- Drives the pinion shaft of a robot's wrist gear from a small motor; there are three such drives in each robot, so 9,000 a year.
- Shaft: 12 mm, with a 4 x 4 x 16 mm key. An M12 x 1 nut, 6 mm thick, presses the wheel against the inner ring of a 17 mm bearing and so clamps that ring. Datum: the ring's face.
- A cap with a 30 mm hole surrounds the shaft up to 8 mm from the datum. Its screw heads reach 14 mm, and come within 22 mm of the shaft's axis.
- Motor pinion: module 1, 20 teeth, 20°, 30 mm away, with teeth from 11 to 23 mm.
- A second wheel of this kind turns 45.4 mm away in one housing.
- The room is 32 mm deep.
- Peak torque 7.4 N m, reversing, in grease or oil.

Forty teeth of module 1 suit the 30 mm centre distance and halve the motor's speed. The tip is 42 mm across: 1 mm clear of the nearest screw head and 3.4 mm clear of the neighbouring wheel, so a much larger wheel wouldn't fit.

The wheel has two jobs, and its shape follows from them. A 24 mm hub passes through the cap's hole and carries the nut's force to the bearing ring. It lifts the teeth to 12 mm, above the cap. The teeth are 10 mm wide and lie within the pinion's 12 mm, so they bear over their full width. The whole wheel is 22 mm long and leaves room for the nut.

At peak the teeth carry 7.4 / 0.02 = 370 N. The wheel is turned from 16MnCr5, broached, hobbed and case hardened, and its bore is ground. A keyway right through can be broached in one pass and leaves 4.2 mm of hub over the key.

The part in FreeCAD (millimetres):

```python
"""Wrist wheel."""

import math
import FreeCAD as App
import Part
from FreeCAD import Vector

# Spur gear
m = 1
teeth = 40
width = 10
backlash = 0.04

# Wheel
length = 22
hub = 24
bore = 12
key = (4, 4, 16)
lead = 0.3


def polar(r, angle, z=0):
    return Vector(r * math.cos(math.radians(angle)), r * math.sin(math.radians(angle)), z)


def flank(m, teeth, backlash):
    """Radius and half angle of a 20 degree involute tooth at its foot, middle and tip."""
    pitch = m * teeth / 2
    base = pitch * math.cos(math.radians(20))
    involute = lambda r: math.sqrt((r / base) ** 2 - 1) - math.acos(base / r)
    foot = max(base, pitch - 1.25 * m)
    return [(r, math.degrees((math.pi / 2 - backlash / m) / teeth + involute(pitch) - involute(r)))
            for r in (foot, (foot + pitch + m) / 2, pitch + m)]


def turned():
    """Hub and gear blank with the bore, every outer corner chamfered."""
    shoulder = length - width
    tip = m * (teeth + 2) / 2
    points = [
        (hub / 2 - lead, 0), (hub / 2, lead), (hub / 2, shoulder),
        (tip - lead, shoulder), (tip, shoulder + lead), (tip, length - lead), (tip - lead, length),
        (bore / 2 + lead, length), (bore / 2, length - lead), (bore / 2, lead), (bore / 2 + lead, 0),
    ]
    profile = Part.makePolygon([Vector(r, 0, z) for r, z in points + points[:1]])
    return Part.Face(profile).revolve(Vector(0, 0, 0), Vector(0, 0, 1), 360)


def keyway():
    """DIN 6885 keyway of a hub, toward +X."""
    reach = bore / 2 + 1.8
    return Part.makeBox(reach, key[0], length, Vector(0, -key[0] / 2, 0))


def hobbed(start, end):
    """The spaces between the teeth."""
    side, root, step = flank(m, teeth, backlash), m * (teeth / 2 - 1.25), 360 / teeth
    one = [polar(r, a, start) for r, a in side]
    other = [polar(r, step - a, start) for r, a in side]
    outer = Part.makePolygon([one[2], polar(side[2][0] + m, step / 2, start), other[2]])
    inner = Part.makePolygon([other[0], polar(root, step - side[0][1], start), polar(root, side[0][1], start), one[0]])
    gap = Part.Wire([Part.Arc(*one).toShape()] + outer.Edges
                    + [Part.Arc(*other[::-1]).toShape()] + inner.Edges)
    space = Part.Face(gap).extrude(Vector(0, 0, end - start))
    return [space.rotated(Vector(0, 0, 0), Vector(0, 0, 1), k * step) for k in range(teeth)]


gear = turned()
gear = gear.cut(keyway())
gear = gear.cut(hobbed(length - width, length))

result = gear
Part.show(result)
```
